When a turbopump is knocked, its magnetically centred rotor end must be caught by a dry ball bearing before magnets or blade tips, each with 0.5 mm of gap, can touch; this part is the rotor's side of that catch. It is carried in a 6 mm hole, 13 mm deep, in the floor of a cavity in the 7075 aluminium shaft; measured from that floor toward the inlet, the fixed bearing, of 5 mm bore, lies from 3.3 to 7.3 mm, a circlip ahead of it leaves 6.6 mm free from 2.2 mm on, and a fixed wall follows at 9.8 mm. The rotor weighs under 10 N, turns at 60,000 rpm and may warm to 90 °C, all in high vacuum without lubricant; yearly need: 1,500.

The first touch is the hard moment: the bearing stands still while the pin's surface passes at π × 4.7 mm × 1,000/s = 15 m/s, without oil. The pin is therefore turned from 420 stainless, hardened and ground.

- **Tip:** 4.7 mm across, it leaves 0.15 mm all round in the bearing, well under the 0.5 mm at magnets and blade tips. It reaches 8 mm from the cavity's floor, through the whole bearing and still 1.8 mm short of the wall.
- **Strength:** each 100 N at the bearing's middle, ten times the rotor's weight, bends the tip's root by 100 × 4.3/9.86 = 44 MPa.
- **Seat:** 11 mm long and 0.025 mm oversize, it is pressed into the shaft. Warming by 70 K takes only about 0.006 mm of that grip.
- **Collar:** 7.5 mm across and 1 mm thick, it stops the pin at the right depth and stays clear of the circlip.
- **Vent:** a 2 mm hole right through empties the space left at the bottom of the shaft's hole.

The model, in OpenSCAD:

```openscad
// Safety pin; z runs from the tip's free end into the shaft, whose cavity floor lies at z = 8.

$fn = 96;

EDGE = 0.5; // usual chamfer
PRESS = 0.025;
SAFETY_BORE = 5;
SAFETY_GAP = 0.15;
PIN_D = 6;
PIN_L = 19;
PIN_TIP_D = SAFETY_BORE - 2 * SAFETY_GAP;
PIN_TIP_L = 8;
PIN_TIP_EDGE = 0.3;
PIN_VENT = 2;
PIN_COLLAR_D = 7.5;
PIN_COLLAR_Z = PIN_TIP_L - 1; // the pin is pressed home to its collar

outside = [
    [PIN_TIP_D / 2 - PIN_TIP_EDGE, 0],
    [PIN_TIP_D / 2, PIN_TIP_EDGE],
    [PIN_TIP_D / 2, PIN_COLLAR_Z],
    [PIN_COLLAR_D / 2, PIN_COLLAR_Z],
    [PIN_COLLAR_D / 2, PIN_TIP_L],
    [(PIN_D + PRESS) / 2, PIN_TIP_L],
    [(PIN_D + PRESS) / 2, PIN_L - EDGE],
    [(PIN_D + PRESS) / 2 - EDGE, PIN_L]
];
inside = [[PIN_VENT / 2, PIN_L], [PIN_VENT / 2, 0]];

rotate_extrude()
    polygon(concat(outside, inside));
```
